The rear end of a drone's speed controller has to be held down on the arm tube.

- Datum: the tube's axis; y across, z up.
- Tube: carbon, 40 mm outside; it is pushed through lengthways at assembly and mustn't be dented.
- Controller: two ears with their undersides at z = 18.5 and M3 screws from above at y = ±28. Between them a rubber pad presses on the tube's top.
- The module also rests here on the bench, which lies at z = -27.
- Load: part of the controller's 250 g, shaken by the motor, and a share of the module's weight on the bench.
- Outdoors, hosed down; 3,000 a year.

Seen along the tube, everything this part does is one flat outline: a loop round the tube, two lugs and a foot. So I laser-cut it from 6 mm 6061-T6 plate and stand it on edge, with no bending and no mould. Only the lugs are machined afterwards, rounded and tapped M3. Then the whole strap is anodised black and sealed, because bare aluminium corrodes where it lies wet against carbon. The film is only some 0.015 mm thick, so the tube still slides freely.

The loop is about 3 mm thick. Its seat is 40.6 mm across and set 0.3 mm high, so the tube slides through freely and then lies on the bottom, where the rubber pad above holds it. The pad gives the grip, and the screws can't crush the carbon.

The lugs are 5 mm deep, for ten turns or so of M3 thread, and slope down into the loop. The top is open between them for the controller. A foot 9 mm wide reaches down to bench level.

CAD program (build123d, mm):

```python
"""Tube strap, of 6061-T6 plate; anodised and sealed after tapping, as it lies wet against carbon."""

import math
from collections import namedtuple
from build123d import *

PITCH = {2.5: 0.45, 3: 0.5, 4: 0.7, 5: 0.8}  # ISO metric coarse
TUBE_Z = 27
SEAM_Z = 54
TUBE_D = 40
TRAY_Z = -8.5
STRAP_Y = 28
STRAP_W = 6
STRAP_T = 3
STRAP_TOP = SEAM_Z + TRAY_Z - TUBE_Z
STRAP_LUG_T = 5
STRAP_FOOT = 4.5
STRAP_PLAY = 0.6  # the tube lies on the bottom of a slightly wider seat
Z = Vector(0, 0, 1)
Drilled = namedtuple("Drilled", "at along d depth tap tap_depth", defaults=(0, 0))


def polar(r, degrees):
    return r * math.cos(math.radians(degrees)), r * math.sin(math.radians(degrees))


def tapped(at, along, m, thread, depth=None):
    return Drilled(tuple(at), tuple(along), round(m - PITCH[m], 2), depth or thread + 3 * PITCH[m], m, thread)


def outline(points, plane=Plane.XY, radius=0, corners=None):
    """A closed polygon as a sketch; all its corners, or those numbered, are rounded on request."""
    with BuildSketch(plane) as sketch:
        with BuildLine():
            Polyline(*points, close=True)
        make_face()
        if radius:
            fillet([sketch.vertices().sort_by_distance(points[k])[0] for k in corners] if corners else sketch.vertices(), radius)
    return sketch.sketch


def both_sides(points):
    return [*points, *[(-a, b) for a, b in reversed(points)]]


def drill(holes):
    """Cuts holes with their drill points; a thread is plain at its major diameter."""
    for h in holes:
        r, point = h.d / 2, h.d / 2 / math.tan(math.radians(59))
        thread = [(h.tap / 2, -0.3), (h.tap / 2, h.tap_depth), (r, h.tap_depth)] if h.tap else [(r, -0.3)]
        way = Plane(h.at, z_dir=h.along)
        section = Plane(h.at, x_dir=way.x_dir, z_dir=-way.y_dir)
        revolve(outline([(0, -0.3), *thread, (r, h.depth), (0, h.depth + point)], section), Axis(h.at, h.along), mode=Mode.SUBTRACT)


def strap_outline():
    """Across the tube, y z: it hugs the tube, spreads to two lugs and stands on a foot."""
    outer, end, lug, foot = TUBE_D / 2 + STRAP_T, STRAP_Y + STRAP_W / 2, STRAP_TOP - STRAP_LUG_T, -TUBE_Z
    with BuildSketch() as sketch:
        Circle(outer)
        Polygon(*both_sides([polar(outer - 0.02, -8), (STRAP_Y - 2.5, lug), (end, lug), (end, STRAP_TOP)]), align=None)
        Polygon(*both_sides([(STRAP_FOOT, foot), (STRAP_FOOT, -TUBE_D / 2)]), align=None)
        with Locations((0, STRAP_PLAY / 2)):
            Circle((TUBE_D + STRAP_PLAY) / 2, mode=Mode.SUBTRACT)
        with Locations((0, STRAP_TOP)):
            Rectangle(80, 20, align=(Align.CENTER, Align.MIN), mode=Mode.SUBTRACT)
            Rectangle(24, 10, mode=Mode.SUBTRACT)
    return sketch.sketch


STRAP_HOLES = [tapped((0, s * STRAP_Y, STRAP_TOP), -Z, 3, STRAP_LUG_T + 1.2) for s in (-1, 1)]

with BuildPart() as part:
    extrude(Plane.YZ * strap_outline(), STRAP_W / 2, both=True)
    with BuildSketch():
        SlotCenterToCenter(2 * STRAP_Y, STRAP_W, rotation=90)
    extrude(amount=30, both=True, mode=Mode.INTERSECT)
    drill(STRAP_HOLES)

result = part.part
```
